Behind the boost button of a faucet's sprayhead, a spring and a plunger sit in a water-filled bore. This part closes that bore for good. Datum: the bore's rear face; depths run inward.

- Bore: 10 mm, in a body of glass-filled PPS. The face round it is about 13 mm across.
- Spring: 7 mm outside, 0.7 mm wire. It needs 9.2 mm between this part and the plunger's collar, which rests at depth 9.2, and pushes with 10 to 14 N.
- The plunger's 5.2 mm tail ends at depth 8.2. Its stroke must stop after 2.5 mm.
- In assembly the button is pressed onto the plunger's front end once this part is in place, so something must back the plunger.
- The head's shell, a 24.7 mm bore at right angles, has its axis at depth 9.3. Nothing may touch it.
- Drinking water, 5 to 70 °C, up to 8.6 bar.

Water pushes the cap out with 0.86 × 78.5 = 68 N, and the spring adds 14 N. There is no room behind for a thread or screws, and the bore isn't opened again, so the cap is welded by ultrasound. It is therefore moulded in the body's own material, glass-filled PPS.

A flange 11.6 mm across lies on the rear face, and a short plug, whose tapered tip is 9.8 mm across at its widest, centres it in the bore. The flange is only 1.2 mm thick: its edge is then 12.0 mm from the shell's axis, inside a radius of 12.35 mm.

A plug of the bore's own 10 mm would leave nothing for the ultrasound to melt. Behind its tip the plug is therefore moulded 10.4 mm across: a shear joint with 0.2 mm to melt on each side, welded to a depth of 1.2 mm. The melt, 7 mm³, has room in a groove in the flange round the plug's foot, 0.3 mm wide and 0.5 mm deep (5 mm³), and round the tip (4 mm³). So the flange still lands on the rear face, which sets the post's depth. During welding a nest holds the body's 1.5 mm wall round the bore, so that the plug doesn't spread it.

The plug is hollowed to a 7.6 mm cup that keeps the spring central, with its end at depth 0 as asked.

From the cup's floor a 3 mm post rises through the coil to depth 5.7. The plunger's tail meets it after 8.2 − 5.7 = 2.5 mm. The same post takes the thrust when the button is pressed on.

The model, in CadQuery:

```python
"""Boost cap. Its post ends the plunger's stroke, and backs the plunger while the button is pressed on.

z = 0 is on the shell's axis: the bore's rear face, depth 0, lies at z = -9.3, and depths run up z.
"""

import cadquery as cq

BOOST_ROOM = 10
PLUNGER_FLOOR = -9.3
PLUNGER_END = -0.1
BOOST = 2.5
SPRING_D = 7
MELT = 0.2  # the plug is drawn as moulded: this much melts on each side as it is welded into the bore

POST_END = PLUNGER_END - 1
PLUG_END, ANVIL_D, ANVIL_TOP = PLUNGER_FLOOR - 1.2, 3, POST_END - BOOST

r, cup = BOOST_ROOM / 2, SPRING_D / 2 + 0.3
cap = (
    cq.Workplane("XZ")
    .polyline([
        (0, PLUG_END), (r + 0.8, PLUG_END), (r + 0.8, PLUNGER_FLOOR),
        (r + 0.5, PLUNGER_FLOOR), (r + 0.5, PLUNGER_FLOOR - 0.5), (r + MELT, PLUNGER_FLOOR - 0.5),  # a groove for the melt
        (r + MELT, PLUNGER_FLOOR + 1), (r - 0.1, PLUNGER_FLOOR + 1.3), (r - 0.3, PLUNGER_FLOOR + 2),
        (cup + 0.05, PLUNGER_FLOOR + 2), (cup, PLUNGER_FLOOR), (ANVIL_D / 2, PLUNGER_FLOOR), (ANVIL_D / 2 - 0.1, ANVIL_TOP), (0, ANVIL_TOP),
    ])
    .close()
    .revolve(360, (0, 0, 0), (0, 1, 0))
    # the foot of the post
    .edges(cq.selectors.RadiusNthSelector(1))
    .fillet(0.5)
)

result = cap
```
